This is the starboard wing panel from the fuselage to the fin at y 212; 40 a year. Datum: x aft, y starboard, z up; chord plane z -22.

Section: symmetric, 11% thick. Leading edge x = 433 + 0.354y, chord 229 - 0.21y. The fuselage is round, radius 58.5 at x 480, 49.5 at x 580 and 35 at x 680.

Spars, swept 16 degrees, pass through: a 10 mm tube from x 499 and a 4 mm rod from x 588, both at y 0. A servo lead with its 8 mm plug runs parallel from x 534; its fuselage socket has an 11.5 mm boss.

A fuselage rail, top face z -25.5, takes an M3 screw from below at x 556, y 29. The shell's opening there is 12.6 x 7.6.

At y 212 a joining rib reaches 10 inside, 1.6 under the surface, with a vertical 3 mm pin at x 670. A fin foot bears below it, 4.8 under the chord plane at x 660, rising 6 degrees aft, with M2 screws at x 634 and 664, y 205.

Bending reaches 6.7 N m at the centre line.

The carbon spars take the bending, so this panel only has to keep its shape and pass air loads into them. That allows a 0.9 skin in sintered PA12, with 1 mm ribs at y 85, 125 and 165 and a web along the main spar. A mould could not form these closed rooms, and 40 a year would not pay for one.

It is printed on its leading edge, which puts bending along the layers and leaves hardly any steps on the skin. Sleeves and collars hold the spars in bores of 10.2 and 4.2, drilled from both ends. The middle, which the drills do not reach, is printed wider.

The servo lead has its own 10 mm tube, widened to 12.5 at the root for the socket's boss. A 12 x 7 tongue reaches into the fuselage and holds the screw's brass insert, so one screw keeps the wing on.

Over the joining rib the skin thickens to 1.5, since landing loads enter there. A flat underneath seats the inboard half of the fin's foot.

CAD program (CadQuery, mm):

```python
"""Right inner wing."""

import math
from functools import cache
import cadquery as cq

WING_SKIN = 0.9
RIB_T = 1.0
BOND = 0.1
SLIP = 0.2
LEAD_IN = 0.4
DEEP_PLAY = 0.4  # close bores are drilled to size; where no drill reaches, they are printed so much over the rod
M3_INSERT = 4
M2_CLEAR = 2.4
HULL = [(3, 16), (100, 37.5), (180, 50.5), (270, 59), (370, 62.5), (480, 58.5), (580, 49.5), (680, 35), (761.5, 17)]
COWL_SEAM = 695
WING = dict(x=433, sweep=0.354, chord=229, taper=0.21, thick=0.11, z=-22)
TRAILING_EDGE = 0.9  # blunt
ROOT_Y = 15
FIN_Y = 212
FIN_X = 736
SPAR_SWEEP = 16  # spars, tongue and servo lead run parallel
MAIN_SPAR_X = 499
MAIN_SPAR_D = 10
REAR_SPAR_X, REAR_SPAR_D = 588, 4
LEAD_X = 534
LEAD_HOLE = 10
LEAD_WALL = 0.8
ROOT_MOUTH = 12.5
ROOT_MOUTH_END = 57
TONGUE_X = 548
TONGUE_W = 12
TONGUE_H = 7
TONGUE_Y = (22, 56)
ROOT_SCREW_Y = 29
INNER_RIBS = (85, 125, 165)
RIB_BORDER = 3
INNER_DEEP = (90, 160)
RIB_WINDOWS = [(0.06, 0.19), (0.35, 0.51), (0.54, 0.66)]  # shares of the chord
ROOT_RIB = 1.4
SLEEVE = 1.1
COLLAR_L = 4
FIN_RIB_W = 20
LAP_SKIN = 1.5
PIN_D = 3
FIN_PIN_X = 670
FOOT_ORIGIN = (660, 4.8)
FOOT_SLOPE = 6
FOOT_X = (-32, 29)
FOOT_W = 22
FOOT_SCREW_X = (-26, 4)
FOOT_SCREW_Y = 6.8
FOOT_INSERT = 2.6


def cos(degrees):
    return math.cos(math.radians(degrees))


def tan(degrees):
    return math.tan(math.radians(degrees))


Z = cq.Vector(0, 0, 1)
FAR = 100  # reaches past any section


def group(*pieces):
    """Several pieces on one workplane, to be cut away together."""
    return cq.Workplane().newObject([shape for piece in pieces for shape in piece.vals()])


def swept(x, y, z=0.0):
    """The point at y on the line that leaves the centre line at x and runs parallel to the spars."""
    return cq.Vector(x + y * tan(SPAR_SWEEP), y, WING["z"] + z)


def block(x0, x1, y0, y1, z0, z1):
    return cq.Workplane(origin=(x0, y0, z0)).box(x1 - x0, y1 - y0, z1 - z0, centered=False)


def rod(d, a, b):
    return cq.Workplane(obj=cq.Solid.makeCylinder(d / 2, (b - a).Length, a, b - a))


def beam(x, width, y0, y1, height=FAR):
    """A bar or web parallel to the spars."""
    half = width / 2 / cos(SPAR_SWEEP)
    a, b = swept(x, y0).x, swept(x, y1).x
    return (
        cq.Workplane(origin=(0, 0, WING["z"] - height / 2))
        .polyline([(a - half, y0), (a + half, y0), (b + half, y1), (b - half, y1)])
        .close()
        .extrude(height)
    )


@cache
def meridian():
    """Points and outward normals along the fuselage's outline."""
    line = cq.Edge.makeSpline([cq.Vector(x, 0, r) for x, r in HULL])
    return [(line.positionAt(k / 400), line.tangentAt(k / 400).cross(cq.Vector(0, 1, 0))) for k in range(401)]


def hull_r(x, inset=0.0):
    """The fuselage's radius at x, so far under the skin's outside."""
    points = [p - n * inset for p, n in meridian()]
    k = min(max(sum(p.x < x for p in points), 1), len(points) - 1)
    a, b = points[k - 1], points[k]
    return a.z + (b.z - a.z) * (x - a.x) / (b.x - a.x)


def spindle(rows):
    """A solid of revolution about x through rows of (x, radius)."""
    return (
        cq.Workplane("XZ")
        .spline(rows)
        .lineTo(rows[-1][0], 0)
        .lineTo(rows[0][0], 0)
        .close()
        .revolve(360, (0, 0, 0), (1, 0, 0))
    )


def hull(x0, x1, inset=0.0):
    """The fuselage's body between two stations."""
    steps = max(round((x1 - x0) / 22), 3)
    stations = [x0 + (x1 - x0) * k / steps for k in range(steps + 1)]
    return spindle([(x, hull_r(x, inset)) for x in stations])


def half_thick(s, chord, thick):
    """Half the thickness of a symmetric NACA four-digit section at the share s of its chord."""
    return 5 * thick * chord * (0.2969 * math.sqrt(s) - 0.126 * s - 0.3516 * s**2 + 0.2843 * s**3 - 0.1036 * s**4) + TRAILING_EDGE / 2 * s


def foil(lead, chord, thick, wall=0.0):
    """A wing section in the XZ plane; with a wall, the room inside it."""
    if not wall:
        shares = [(k / 10) ** 2 for k in range(11)]
        rise, fall = 0.14845 * thick * chord, half_thick(1, chord, thick) - half_thick(0.998, chord, thick)
        top, low = (
            cq.Edge.makeSpline(
                [cq.Vector(lead + s * chord, 0, side * half_thick(s, chord, thick)) for s in shares],
                tangents=[cq.Vector(0, 0, side * rise), cq.Vector(0.2 * chord, 0, side * 100 * fall)],
                parameters=list(range(11)),
                scale=False,
            )
            for side in (1, -1)
        )
        return cq.Wire.assembleEdges([top, cq.Edge.makeLine(top.endPoint(), low.endPoint()), low])

    def inner(s):
        slope = (half_thick(s + 0.001, chord, thick) - half_thick(s - 0.001, chord, thick)) / (0.002 * chord)
        return half_thick(s, chord, thick) - wall * math.hypot(1, slope)

    first, last = (wall + 1.6) / chord, max(k / 500 for k in range(150, 500) if inner(k / 500) > 0.5)
    shares = [(math.sqrt(first) + (math.sqrt(last) - math.sqrt(first)) * k / 10) ** 2 for k in range(11)]
    top, low = (
        cq.Edge.makeSpline(
            [cq.Vector(lead + s * chord, 0, side * inner(s)) for s in shares[::side]],
            parameters=list(range(11)),
        )
        for side in (1, -1)
    )
    return cq.Wire.assembleEdges([
        top,
        cq.Edge.makeLine(top.endPoint(), low.startPoint()),
        low,
        cq.Edge.makeLine(low.endPoint(), top.startPoint()),
    ])


def station(y):
    """Leading edge, chord and thickness of the wing at y."""
    return WING["x"] + WING["sweep"] * y, WING["chord"] - WING["taper"] * y, WING["thick"]


def depth(x, y):
    """Half the thickness of the wing at x, y."""
    lead, chord, thick = station(y)
    return half_thick(min((x - lead) / chord, 1), chord, thick)


def panel(y0, y1, wall=0.0):
    """A stretch of the starboard wing; with a wall, the room inside it."""
    sections = [foil(*station(y), wall).moved(cq.Location((0, y, WING["z"]))) for y in (y0, y1)]
    return cq.Workplane(obj=cq.Solid.makeLoft(sections, True))


# in the fin's plane: z up into the wing
FOOT_AT = cq.Location((FOOT_ORIGIN[0], FIN_Y, WING["z"] - FOOT_ORIGIN[1]), (0, 1, 0), -FOOT_SLOPE)


def rib(y):
    """A wing rib with its windows; the skin trims it."""
    lead, chord, _ = station(y)
    web = cq.Workplane("XZ", origin=(0, y, 0)).moveTo(lead + chord / 2, WING["z"]).rect(chord + FAR, FAR / 2)
    for shares in RIB_WINDOWS:
        a, b = (lead + s * chord for s in shares)
        height = 2 * (min(depth(a + 3, y), depth(b - 3, y)) - RIB_BORDER)
        web = web.moveTo((a + b) / 2, WING["z"]).slot2D(b - a, height)
    return web.extrude(RIB_T / 2, both=True)


def spar_collar(y):
    return beam(MAIN_SPAR_X, MAIN_SPAR_D + SLIP + 2 * SLEEVE, y - COLLAR_L / 2, y + COLLAR_L / 2)


def spar_bores(y0, y1, play=SLIP):
    return [rod(d + play, swept(x, y0), swept(x, y1))
            for x, d in ((MAIN_SPAR_X, MAIN_SPAR_D), (REAR_SPAR_X, REAR_SPAR_D))]


def lead_tube(d, y0, y1):
    """Along the servo's lead, with its ends square to the span."""
    return rod(d, swept(LEAD_X, y0 - d), swept(LEAD_X, y1 + d)).intersect(block(0, FIN_X, y0, y1, -FAR, FAR))


def lead_walls(y0, y1, ribs):
    """The tube for the servo's lead, and the struts that hold it in the ribs' windows."""
    outside = LEAD_HOLE + 2 * LEAD_WALL
    return [lead_tube(outside, y0, y1),
            *(beam(LEAD_X, outside + 2 * RIB_BORDER, y - RIB_T / 2, y + RIB_T / 2) for y in ribs)]


def foot_flat():
    """The flat under the starboard wing that the lower fin's foot lies on."""
    flat = block(*FOOT_X, -FOOT_W / 2, 0, 0, LAP_SKIN)
    return cq.Workplane(obj=flat.val().moved(FOOT_AT))


def foot_holes():
    return (
        cq.Workplane(cq.Plane(FOOT_AT))
        .workplane(offset=FOOT_INSERT)
        .pushPoints([(x, -FOOT_SCREW_Y) for x in FOOT_SCREW_X])
        .circle(M2_CLEAR / 2)
        .extrude(-FAR / 10)
    )


def insert_hole():
    at = swept(TONGUE_X, ROOT_SCREW_Y, -TONGUE_H / 2)
    return rod(M3_INSERT, at - Z * 0.2, at + Z * (TONGUE_H + 1))


def fin_pin_hole():
    return rod(PIN_D + SLIP, cq.Vector(FIN_PIN_X, FIN_Y, -FAR), cq.Vector(FIN_PIN_X, FIN_Y, FAR))


def make_right_inner_wing():
    span, first = (WING["x"], COWL_SEAM), INNER_RIBS[0]
    lap_y = FIN_Y - (FIN_RIB_W / 2 + SLIP + RIB_T / 2)  # the rib that the thickened lap ends at
    ribs = (*INNER_RIBS, lap_y)

    room = (
        panel(ROOT_Y - 1, lap_y, WING_SKIN)
        .union(panel(INNER_RIBS[-1], FIN_Y + 1, LAP_SKIN))
        .cut(hull(*span, -BOND - ROOT_RIB))
        .cut(group(beam(MAIN_SPAR_X, RIB_T, 0, lap_y), beam(TONGUE_X, RIB_T, 0, first), *map(rib, ribs)))
        .cut(group(*map(spar_collar, INNER_RIBS[1:]), *spar_bores(0, first + 3, SLIP + 2 * SLEEVE)))
        .cut(group(*lead_walls(0, lap_y + RIB_T / 2, ribs),
                   lead_tube(ROOT_MOUTH + 2 * LEAD_WALL, 0, ROOT_MOUTH_END + 2)))
    )

    return (
        panel(ROOT_Y, FIN_Y)
        .union(foot_flat())
        .cut(hull(*span, -BOND))
        .cut(room)
        .union(beam(TONGUE_X, TONGUE_W, *TONGUE_Y, TONGUE_H))
        .faces("<Y").edges().chamfer(2 * LEAD_IN)
        .cut(group(*spar_bores(0, FIN_Y), fin_pin_hole(), lead_tube(LEAD_HOLE, 0, FIN_Y),
                   lead_tube(ROOT_MOUTH, 0, ROOT_MOUTH_END), foot_holes(), insert_hole()))
        .cut(group(*spar_bores(*INNER_DEEP, DEEP_PLAY)))
    )


result = make_right_inner_wing()
```
